In a small indoor robot that tows a suitcase, a panel sloping 60 degrees from level carries a skateboard-type truck, whose base of 80 x 58 mm has four M5 holes, 41.3 mm apart across and 63.5 mm along the slope, the upper pair 8 mm from the base's upper edge. The panel ties together two upright side panels of 6.35 mm plywood, which stand with their outer faces 100 mm apart and can be cut to suit it. The truck's axle lies 65 mm in front of the panel's face, square to a point 15 mm down the slope from the upper holes, and pushes up with 70 N, or twice that over bumps; ten panels are needed a year.

The axle's push tries to peel the truck off. At 140 N the moment is 140 x sin 60 x 0.065 = 7.9 N m, which the two rows of screws, 63.5 mm apart, take as 124 N a row or 62 N a screw.

Laser-cut 6.35 mm plywood matches the side panels and is glued to them. Each screw sits 23 mm from a side panel, so it bends the plate with 1.4 N m. Over a strip 30 mm wide that is about 7 MPa, which plywood stands well.

The plate is 92 mm long, 7 mm past the base at the top and 5 mm at the bottom. It is 87.3 mm wide between the side panels. Three fingers on each edge, 12 to 14 mm long, pass right through them to 100 mm, so the push along the slope bears on wood. Their slots are open toward the truck, so the glue must hold the plate against the pull of the lower screws. The four holes are 5.5 mm, clear for M5.

The part in CadQuery (millimetres):

```python
"""Truck plate. z = 0 is the face that the truck sits on; y runs down the slope from the point square to the axle."""

import cadquery as cq

SIDES = (1, -1)
TRUCK_HOLES = [(side * 41.3 / 2, -15 + row * 63.5) for row in (0, 1) for side in SIDES]
PLY = 6.35
FRAME_HALF = 50

(first, last), fingers = (-30, 62), [(-22, -10), (8, 22), (38, 50)]

panel = (
    cq.Workplane("XY", origin=(0, first, 0))
    .box(2 * (FRAME_HALF - PLY), last - first, PLY, centered=(True, False, False))
)
for start, end in fingers:
    panel = panel.union(
        cq.Workplane("XY", origin=(0, start, 0))
        .box(2 * FRAME_HALF, end - start, PLY, centered=(True, False, False))
    )

result = (
    panel.faces(">Z")
    .workplane(origin=(0, 0, 0))
    .pushPoints(TRUCK_HOLES)
    .hole(5.5)
)
```
